- Protects and insulates the finished secondary coil of a current transformer, and holds its turns while it is handled.
- The coil is a ring of 39.2 mm bore, 52.8 mm outside and 28.3 mm length, with edges of 2.55 mm radius.
- Two tails rise from the top of its outer face: 3.7 mm either side of the centre line, the left one (seen from the front) 10 mm in front of mid length, the right one 10 mm behind. Each leaves almost flat along the ring, across the centre line.
- A moulded sleeve of up to 19.0 mm radius goes through the bore afterwards.
- Self-adhesive foam sticks to both end faces.
- The assembly is tested at 3 kV for a minute; other insulation carries most of that.
- One for each of 100,000 transformers a year.

Only 0.6 mm of radius is free between the coil and the sleeve that enters it, and some of that must remain as play. Thin polyester tape suits this: it insulates, stays tight on a ring and gives the foam a smooth surface to stick to.

A toroidal taping machine winds it half lapped, so at least two layers cover the wire. The build is 0.2 mm, which leaves a bore of 38.8 mm and about 0.4 mm to the sleeve. The end of the tape is stuck down.

The laps part at two places on top, about 5 x 3 mm each, to let the tails out without a sharp fold.

CAD program (build123d, mm):

```python
"""Outer wrap. The ring's axis is Z, with mid length at z = 0; its top is toward +Y and its front toward +Z."""

from math import radians, sin
from build123d import *

CORE_ID, CORE_OD, CORE_W, CORE_EDGE_R = 42.5, 49.5, 25, 0.9
CORE_COAT, WINDING_T, OUTER_TAPE = 0.25, 1.4, 0.2  # epoxy; one layer of wire, 1.22 over its enamel; polyester
WOUND = CORE_COAT + WINDING_T
TAPED = WOUND + OUTER_TAPE
UNWOUND = 16  # degrees between start and finish, on top
TAIL_X, TAIL_Y = (CORE_OD / 2 + WOUND) * sin(radians(UNWOUND / 2)), 10  # where they rise out of the winding
TAIL_GAP = (5, 3)  # where a tail passes between the laps of the outer tape


def coil_ring(grow=0):
    """The core, and all that lies up to grow off it."""
    with BuildPart() as coil:
        with BuildSketch(Plane.XZ):
            with Locations(((CORE_OD + CORE_ID) / 4, 0)):
                RectangleRounded((CORE_OD - CORE_ID) / 2 + 2 * grow, CORE_W + 2 * grow, CORE_EDGE_R + grow)
        revolve(axis=Axis.Z)
    return coil.part


with BuildPart() as wrap:
    add(coil_ring(TAPED))
    add(coil_ring(WOUND), mode=Mode.SUBTRACT)
    with BuildSketch(Plane.XZ.offset(-CORE_OD / 2)):
        with Locations([(side * (TAIL_GAP[0] / 2 - TAIL_X), side * TAIL_Y) for side in (1, -1)]):
            Rectangle(*TAIL_GAP)
    extrude(amount=-2 * TAPED, mode=Mode.SUBTRACT)

result = wrap.part
```
